- Carries the control computer on a sheet-metal shelf inside a research robot. The computer should be fitted to it on the bench and then go in as one unit.
- Datum: the shelf's upper face, under the computer's centre.
- Shelf: M3 threads at x ±48, y ±51, and no openings under the computer's own screws. Another device stands on it from x = -54.5 outward.
- Computer: 103 mm wide in x and 90 mm in y, 0.2 kg. It has M3 threads, 8 mm deep, in its underside at x ±43, y ±29. A storage drive under its middle needs 5 mm of free height over 50 x 50 mm.
- The computer's underside must not touch metal.
- Loads are only those of driving; dry rooms.
- 100 per year.

The computer's screws enter from below, where the shelf is closed. A separate plate solves that: it is screwed to the computer first, then to the shelf from above.

I cut it from 6 mm acetal sheet. It insulates, needs no coating, and its thickness gives the drive its height through a 60 x 60 mm window.

The four holes for the computer are countersunk from below, so the heads sink in and the plate lies flat on the shelf. An M3 x 12 screw then reaches 6 mm into the computer's 8 mm threads.

The plate is 108 mm wide, which just clears the neighbouring device. It is 114 mm long, so that the shelf screws at y ±51 stand outside the computer's edge at 45 mm and a key reaches them with the computer in place.

The model, in CadQuery:

```python
"""Computer mount."""

import cadquery as cq

SIDES = (1, -1)  # left, right
CLEAR = {3: 3.4, 4: 4.5, 5: 5.5}  # ISO 273 medium
SUNK_HEAD = {3: 6.72, 4: 8.96}  # ISO 10642
MOUNT = (108, 114, 6)
MOUNT_WINDOW = (60, 60, 8)
MOUNT_SCREWS = [(s * 48, e * 51) for s in SIDES for e in SIDES]
COMPUTER_SCREWS = [(s * 43, e * 29) for s in SIDES for e in SIDES]

# room for the drive under the computer
window = cq.Sketch().rect(*MOUNT_WINDOW[:2]).vertices().fillet(MOUNT_WINDOW[2])

mount = (
    cq.Workplane("XY")
    .box(*MOUNT, centered=(True, True, False))
    .edges("|Z")
    .fillet(3)
    .faces(">Z")
    .workplane(origin=(0, 0, 0))
    .placeSketch(window)
    .cutThruAll()
    .pushPoints(MOUNT_SCREWS)
    .hole(CLEAR[3])
    .faces("<Z")
    .workplane(origin=(0, 0, 0))
    .pushPoints(COMPUTER_SCREWS)
    .cskHole(CLEAR[3], SUNK_HEAD[3], 90)
)

result = mount
```
